Please design the left-handed propeller for a small ducted thruster that runs both ways at up to 3,000 rpm in sea water with sand and weed.

Along the shaft, zero is the hub's rear face and plus is toward the nose. The shaft is 7.97 in diameter. A 3 × 16 cross pin, centred at +2.5, drives the hub, and an M6 nut with a 12 mm washer holds it at +18. The duct's bore is at least 103 around the blades. Struts end at −8 and a guard begins at +26.

The motor gives 0.75 N m, and 1.5 for two seconds. We want about 60 N of thrust at the rated torque. Quantity: 300 a year. Crews change it on deck and treat it as a spare.

At 300 a year, with three twisted blades, moulding beats machining. I choose nylon with 30% glass for stiffness in water.

The propeller is 100 across, which leaves about 1.5 to the duct, with 80 pitch. Each of three blades spans 68° of its 120°, so they do not overlap and the mould opens straight along the shaft. The parting climbs with each blade, and the hub is drafted both ways from it. Blade sections are alike fore and aft, since it must push both ways.

The hub is cored from behind by a ring groove that stops 3 short of the front, which keeps its walls between about 2 and 3 mm against sink marks. A slot 4 deep in the rear face drops over the drive pin. The pin bears on the inner sleeve only: 1,500 / (2 × 5.5) = 136 N a side on about 9 mm², or 15 MPa at peak. The blade tips' corners are rounded at 8.

The model, in build123d:

```python
"""Left propeller. Z runs along the shaft toward the nose; the hub's rear face, the brief's zero, lies at z = 46."""

from math import acos, cos, radians, sin, tan
from build123d import *

PROP_D = 100
PROP_PITCH = 80
BLADES = 3
BLADE_SPAN = 68
HUB_D = 24
HUB_BORE = 8.1
HUB_REAR = 46
HUB_FRONT = 64
DRIVE_PIN_Z = 48.5
BLADE_Z = (HUB_REAR + HUB_FRONT) / 2
DUCT_MOUTH = 72


def polar(r, angle, z=0):
    return Vector(r * cos(radians(angle)), r * sin(radians(angle)), z)


def outline(corners, plane=Plane.XY):
    """A face through corners (x, y) or (x, y, radius)."""
    legs = []
    for before, here, after in zip(corners[-1:] + corners, corners, corners[1:] + corners[:1]):
        p = Vector(*here[:2])
        if len(here) == 2:
            legs.append((p,))
            continue
        u, v = (Vector(*before[:2]) - p).normalized(), (Vector(*after[:2]) - p).normalized()
        half = acos(u.dot(v)) / 2
        legs.append((p + u * (here[2] / tan(half)), p + (u + v).normalized() * (here[2] / sin(half) - here[2]), p + v * (here[2] / tan(half))))
    with BuildSketch(plane) as sketch:
        with BuildLine():
            for leg, following in zip(legs, legs[1:] + legs[:1]):
                if len(leg) == 3:
                    ThreePointArc(*leg)
                Line(leg[-1], following[0])
        make_face()
    return sketch.sketch


def turned(outside, inside=None):
    """Half section from outlines of (diameter, z); a third number is the radius of the arc that leads to the point."""
    points = outside + (inside[::-1] if inside else [(0, z) for d, z, *_ in (outside[-1], outside[0]) if d])
    with BuildSketch(Plane.XZ) as sketch:
        with BuildLine():
            for a, b in zip(points, points[1:] + points[:1]):
                if len(b) == 3:
                    RadiusArc((a[0] / 2, a[1]), (b[0] / 2, b[1]), b[2])
                else:
                    Line((a[0] / 2, a[1]), (b[0] / 2, b[1]))
        make_face()
    return sketch.sketch


def pane(x, y, w, h, r, z=0):
    return outline([(x + i * w / 2, y + j * h / 2, *([r] if r else [])) for i, j in ((-1, -1), (1, -1), (1, 1), (-1, 1))], Plane.XY.offset(z))


def blade_plane(hand, angle):
    """The plane through the shaft at that angle, with its origin on the blade's helicoid."""
    return Plane((0, 0, BLADE_Z + hand * PROP_PITCH * angle / 360), x_dir=polar(1, angle), z_dir=polar(1, angle - 90))


def behind_blades(hand, inner, outer):
    """What lies behind the mould's parting, which climbs with each blade and falls back in the gap to the next."""
    reach, pitch, floor = BLADE_SPAN / 2 + 4, 360 / BLADES, HUB_REAR - 20
    low, high = (blade_plane(hand, a).origin.Z for a in (-reach, reach))
    ramps = []
    for a0, a1, z0, z1 in ((-reach, reach, low, high), (reach, pitch - reach, high, low)):
        rows = [(a0 + (a1 - a0) * k / 8, z0 + (z1 - z0) * k / 8) for k in range(9)]
        ramps.append(Solid.make_loft([(Rot(Z=a) * outline([(inner, floor), (outer, floor), (outer, z), (inner, z)], Plane.XZ)).wire() for a, z in rows]))
    return [Rot(Z=pitch / 2 + k * pitch) * ramp for k in range(BLADES) for ramp in ramps]


hand = -1

tip = PROP_D / 2
with BuildPart() as relief:  # the hub is drafted both ways from the parting
    add(behind_blades(hand, 11, 15))
    revolve(turned([(HUB_D - 1, HUB_REAR - 1), (HUB_D - 0.3, HUB_FRONT + 1)]), Axis.Z, mode=Mode.SUBTRACT)
with BuildPart() as blade:
    sections = []
    for k in range(-4, 5):
        fullness = 1 - (k / 4) ** 2
        root, edge = 0.8 + 1.6 * fullness, 0.5 + 0.3 * fullness
        sections.append(outline([(10.5, -root), (tip + 2, -edge), (tip + 2, edge), (10.5, root)], blade_plane(hand, k * (BLADE_SPAN + 4) / 8)))
    loft(sections)
    with BuildSketch() as plan:
        Circle(tip)
        Polygon((0, 0), polar(2 * tip, -BLADE_SPAN / 2), polar(2 * tip, BLADE_SPAN / 2), align=None, mode=Mode.INTERSECT)
        fillet([v for v in plan.vertices() if abs(v.Y) > 1], 8)
    extrude(amount=DUCT_MOUTH, mode=Mode.INTERSECT)
with BuildPart() as screw:
    revolve(turned([(HUB_D + 0.6, HUB_REAR), (HUB_D, HUB_FRONT)], [(HUB_BORE, HUB_REAR), (HUB_BORE, HUB_FRONT)]), Axis.Z)
    add(relief.part, mode=Mode.SUBTRACT)
    with PolarLocations(0, BLADES, 60):
        add(blade.part)
    revolve(turned([(19.4, HUB_REAR), (19, HUB_FRONT - 3)], [(14, HUB_REAR), (14.4, HUB_FRONT - 3)]), Axis.Z, mode=Mode.SUBTRACT)
    extrude(pane(0, 0, 17, 3.15, 0, HUB_REAR), DRIVE_PIN_Z + 1.5 - HUB_REAR, taper=0.7, mode=Mode.SUBTRACT)  # slot for the drive pin

result = screw.part
```
